Behind every tray of 25 glass slides, five plastic spring combs are held against the tray's rear face. Each slide gets one finger, which pushes it with up to 1.2 N. Design what clamps the combs evenly; four trays a machine make 80 a year.

Datum: the middle of the tray's rear face, z = 0 at its underside. The face is 710 mm long, but only 690 mm below z = 10, where both ends are rebated. It has M2.5 threads at z = 3.2 and x = ±40.5, ±94.5, ±175.5, ±229.5 and ±310.5. The combs' root strips are 1.2 mm thick and cover z = 0.2 to 6.2. The outermost finger's root ends 345 mm from the middle. Above z = 7.2 the fingers must move freely.

The next tray stands 10 mm behind, and the M2.5 x 10 button screws need at least 4 mm of thread.

Ten screws alone would pinch the soft roots only under their heads, so a continuous bar spreads the clamping. At 690 mm it reaches the outermost root, 345 mm from the middle.

Flat bar of 4 x 6 mm is a plain section, so the part is only sawn to length, drilled in a jig and anodised. The 6 mm height matches the root strip and stops 1 mm below the moving fingers.

Four millimetres of thickness is stiff enough. Over the longest span of 81 mm, three fingers at 1.2 N bend it by 3.6 x 81³ / 48EI = 0.02 mm.

Comb, bar and screw head together stand 6.6 mm out, which leaves 3.4 mm to the next tray. The screws keep 4.8 mm in the thread. The ten holes are 2.9 mm.

The part in FreeCAD (millimetres):

```python
"""Comb bar. Clamps the roots of the comb's fingers.

Its origin is the bar's centre, 3.2 behind the tray's rear face and 3.2 above the tray's underside.
"""

import FreeCAD as App
import Part
from FreeCAD import Vector

BACK = Vector(0, 1, 0)


def grid(us, vs):
    return [(u, v) for u in us for v in vs]


def both(size, middle=0):
    return [middle - size, middle + size]


def row(count, pitch, middle=0):
    return [middle + (k - (count - 1) / 2) * pitch for k in range(count)]


def at_y(y, points):
    return [Vector(x, y, z) for x, z in points]


def shifted(points, u, v):
    return [(a + u, b + v) for a, b in points]


CLEAR = {2.5: 2.9, 3: 3.4, 4: 4.5, 5: 5.5, 6: 6.6, 8: 9}
SLIDE_PITCH = 27
SLIDES = row(25, SLIDE_PITCH)
COMB_BAR = (4, 6)
COMB_Z = 3.2
COMB_FINGERS = 5
FINGER_W = 5
FINGER_ARM = 16
COMBS = row(len(SLIDES) // COMB_FINGERS, COMB_FINGERS * SLIDE_PITCH)
COMB_HOLES = grid(both(1.5 * SLIDE_PITCH), [COMB_Z])
COMB_L = 2 * (SLIDES[-1] + FINGER_ARM + FINGER_W)
COMB_SCREWS = [p for x in COMBS for p in shifted(COMB_HOLES, x, 0)]


def block(xs, ys, zs):
    return Part.makeBox(xs[1] - xs[0], ys[1] - ys[0], zs[1] - zs[0], Vector(xs[0], ys[0], zs[0]))


def rods(points, way, d, length):
    return [Part.makeCylinder(d / 2, length, p, way) for p in points]


t, h = COMB_BAR
part = block(both(COMB_L / 2), both(t / 2), both(h / 2))
part = part.cut(rods(at_y(-t / 2, shifted(COMB_SCREWS, 0, -COMB_Z)), BACK, CLEAR[2.5], t))

result = part
Part.show(result)
```
